At each end of a sweeping brush the side plate has a round opening, 236 mm across, through which the brush's end is reached. We want a removable piece that closes the opening and carries the brush's bearing. 600 a year, the same for both ends.

Datum: the opening's centre; x forward, z up. Six M6 threads lie round it on a 276 mm circle, the first at 102° from x toward z. The brush axis passes at x −23, z −36. Its shaft is 19 mm thick. The bearing is a standard two-bolt flange unit with M10 bolts 90 mm apart.

Belt pull and the brush's weight load the bearing with up to 900 N across the shaft. Mechanics take the piece off to change the brush, in wet grass and dirt.

The load runs close to the plane of the opening, so a flat disc can carry it to the six screws: 900 N / 6 = 150 N each, plus up to 46 N for the bearing's 43 mm offset. I use 3 mm S235, laser-cut and coated. With no bends, the same disc fits both ends.

It is 314 mm across. That laps the opening's rim by 39 mm and leaves 19 mm from screw to edge.

The bearing's holes are set off centre, where the brush axis passes. The shaft gets a 24 mm hole, 2.5 mm clear all round, so only the bearing touches it. The two 11 mm bolt holes lie on a line turned 10° from level.

All holes are cut in one pass with the outline, so the bearing's bolt holes lie true to the six screw holes. The bearing's place also depends on the play in them: 0.3 mm each way for the M6 screws in their 6.6 mm holes, and 0.5 mm for the M10 bolts in their 11 mm holes, besides the play in the bearing's own flange. This lets disc and bearing settle when the shaft is fitted.

The model, in OpenSCAD:

```openscad
// Round cover.

$fn = 360;

T30 = 3.04;
CLEAR_6 = 6.6;
CLEAR_10 = 11;
BRUSH_X = -515;
BRUSH_Z = 229;
COVER_AT = [-492, 265];
COVER_R = 157;
COVER_PCD = 276;
COVER_TURN = 102;
FLANGE_BOLTS = 90;  // UCFL204-12
FLANGE_TURN = 10;
SHAFT_HOLE = 24;

axis = [BRUSH_X, BRUSH_Z] - COVER_AT;

module ring_of(count, diameter, first = 0) {
    for (k = [0 : count - 1])
        rotate(first + 360 * k / count)
            translate([diameter / 2, 0])
                children();
}

// About its middle; the bearing sits off centre.
module round_cover() {
    translate([0, T30, 0])
        rotate([90, 0, 0])
            linear_extrude(height = T30)
                difference() {
                    circle(r = COVER_R);
                    ring_of(6, COVER_PCD, COVER_TURN)
                        circle(d = CLEAR_6);
                    translate(axis) {
                        circle(d = SHAFT_HOLE);
                        ring_of(2, FLANGE_BOLTS, FLANGE_TURN)
                            circle(d = CLEAR_10);
                    }
                }
}

round_cover();
```
